Two loose bars come in the box with a small lathe chuck. The user pushes one into the chuck's body to stop it spinning and one into its scroll ring, then squeezes the two together. Both bars should be the same, so that they can't be mixed up.

The sockets are round, 5.1 mm across and blind. Measured from the chuck's axis, the ring's socket runs from 20 to 28 mm and the body's from 12 to about 24 mm.

A strong hand gives 150 N, with the middle of the palm about 11 mm from the bar's end. The ring shouldn't get more than about 12 N m from it, or the scroll suffers. The bars are handled with oily fingers and lie among chips. At two per chuck, we need 3,000 a year.

Length is the torque limiter here. A 65 mm bar standing on the bottom of the ring's socket ends 85 mm from the axis. The palm then works at 74 mm, and 150 N gives 11 N m.

Drawn rod of 5 mm fits the 5.1 mm sockets as bought, so only the ends are turned. Bending peaks a few millimetres inside the socket, about 50 mm from the palm: 150 x 50 / 12.3 = 610 N/mm². That is too much for soft steel, so the bar is 42CrMo4, hardened and tempered to 45 HRC.

Both ends have a 0.5 mm chamfer, which helps them find the socket and makes either end usable. Blackening slows rust.

CAD program (CadQuery, mm):

```python
"""Tightening bar."""

import cadquery as cq

EDGE = 0.5  # broken edges
BAR_D = 5
BAR_L = 65

result = (
    cq.Workplane("XY")
    .circle(BAR_D / 2)
    .extrude(BAR_L)
    .edges("%CIRCLE")
    .chamfer(EDGE)
)
```
